- Keeps 24 test tubes of 16 mm diameter upright under their drip needles, part-way up the tubes.
- Tube axes, from the shelf's centre: two rows, 18 mm in front and behind, 12 tubes each at 22 mm pitch.
- Slides over two 9.525 mm posts, 77 mm left and right of centre.
- Shares a 9.675 mm space between clips with two more plates of equal thickness, which serve thinner tubes. The upper clips can ride up 0.8 mm in their grooves.
- Stands in a glass chamber, 273 x 71 mm inside at this height.
- Tubes are dropped in from above by hand. Side load is only a tube's lean.
- Solvent vapour and splashes.
- Yearly need: 1,000.

Three equal plates in 9.675 mm point to 3.175 mm sheet. At nominal thickness the stack is 9.525 mm and keeps 0.15 mm of play. Sheet can run some 0.2 mm thick, which makes the stack 10.125 mm; the upper clips then ride up 0.45 of their 0.8 mm. PP stands the splashes, and a plate with only round holes is quick to drill and mill from one side.

The holes are 16.8 mm, so a 16 mm tube drops in freely and leans little. Each has a 0.6 mm, 45° lead-in on top to catch the tube's round end. At 22 mm pitch this leaves a web of 5.2 mm between holes, or 4 at the top face, enough for a plate that carries only itself and the two thin plates stacked with it.

Post holes of 9.8 mm slide on the posts and lie 4.7 mm from the nearest tube holes. The outline is 269.5 x 68.5 mm with 8 mm corners, so it passes down the glass with more than 1 mm a side.

The part in CadQuery (millimetres):

```python
"""Wide guide shelf."""

import cadquery as cq

PITCH, PER_ROW, ROW_GAP = 22, 12, 36
PORTS = [((i - (PER_ROW - 1) / 2) * PITCH, y) for y in (-ROW_GAP / 2, ROW_GAP / 2) for i in range(PER_ROW)]
SHELF_L = 269.5
SHELF_W = 68.5
SHELF_R = 8
GUIDE_T, GUIDE_HOLES = 3.175, (16.8, 13.5, 10.5)  # for tubes of 16, 12 to 13 and 10; shelves with smaller holes are taken off the stack
POST_X = 77
POST_HOLE = 9.8
POSTS = [(-POST_X, 0), (POST_X, 0)]
LEAD_IN = 0.6

hole = GUIDE_HOLES[0]

plate = (
    cq.Workplane("XY")
    .box(SHELF_L, SHELF_W, GUIDE_T, centered=(True, True, False))
    .edges("|Z")
    .fillet(SHELF_R)
    .faces(">Z")
    .workplane(origin=(0, 0, 0))
    .pushPoints(POSTS)
    .hole(POST_HOLE)
)
shelf = (
    plate.faces(">Z")
    .workplane(origin=(0, 0, 0))
    .pushPoints(PORTS)
    .cskHole(hole, hole + 2 * LEAD_IN, 90)
)

result = shelf
```
